Operators of different heights need the gripper's control valve at different angles. Your part carries the valve and locks its tilt. Datum: the tilt axis, with the valve's side as 0 degrees and angles counted anticlockwise.

- An M6 bolt on the axis holds your part flat against a fixed arm.
- One M4 screw goes through your part into the arm, 20 mm from the axis. With the valve at its middle setting, the screw sits at 247.5 degrees in your part's own frame.
- A stainless foot plate, 50 mm square, is welded on edge-to-face. Its near face is 33 mm from the axis.

I'd like at least 70 degrees of adjustment in steps no coarser than 25. A hard push on the grip turns your part with about 24 N m. 30 a year, wiped damp.

A row of holes and one screw lock the tilt positively, where friction alone might creep under 24 N m. At 20 mm radius that moment puts 1,200 N on the M4 screw. In 6.35 mm plate the hole's edge then sees 1,200 / (4 × 6.35) = 47 MPa.

Twelve 4.5 mm holes stand 22.5 degrees apart, from 67.5 to 315 degrees. Two steps each way from the middle setting's hole already give 90 degrees. The spacing leaves 3.3 mm of steel between neighbours; much finer steps would run the holes together.

The outline is a 25 mm radius round the pivot, which leaves 2.7 mm outside the holes. A straight tongue runs out to 33 mm, where its 31 mm edge meets the foot for welding. The corner above the tongue is cut back with 2 mm fillets.

The plate is 304, laser-cut. Pivot and index holes are drilled in one jig, so every position lines up with the arm.

The model, in CadQuery:

```python
"""Index plate."""

import math

import cadquery as cq

T_HEAVY = 6.35
CLEARANCE = {4: 4.5, 5: 5.5, 6: 6.6}
TILT_BOLT = 6
INDEX_R, INDEX_HOLE_R, INDEX_STEP, INDEX_FIRST, INDEX_HOLES = 25, 20, 22.5, 67.5, 12
INDEX_REACH, INDEX_NOTCH, INDEX_FILLET = 33, (13, 6), 2
LOCK_SCREW = 4

plate = (
    cq.Workplane("XY")
    .moveTo(0, -INDEX_R)
    .lineTo(INDEX_REACH, -INDEX_R)
    .lineTo(INDEX_REACH, INDEX_NOTCH[1])
    .lineTo(*INDEX_NOTCH)
    .lineTo(INDEX_NOTCH[0], math.sqrt(INDEX_R**2 - INDEX_NOTCH[0] ** 2))
    .threePointArc((-INDEX_R, 0), (0, -INDEX_R))
    .close()
    .extrude(T_HEAVY)
)

# both ends of the notch's upright side
plate = (
    plate.edges("|Z")
    .edges(
        cq.selectors.BoxSelector(
            (INDEX_NOTCH[0] - 1, INDEX_NOTCH[1] - 1, 0),
            (INDEX_NOTCH[0] + 1, INDEX_R, T_HEAVY),
        )
    )
    .fillet(INDEX_FILLET)
)

result = (
    plate.faces(">Z")
    .workplane(origin=(0, 0, 0))
    .hole(CLEARANCE[TILT_BOLT])
    .polarArray(INDEX_HOLE_R, INDEX_FIRST, INDEX_STEP, INDEX_HOLES, fill=False)
    .hole(CLEARANCE[LOCK_SCREW])
)
```
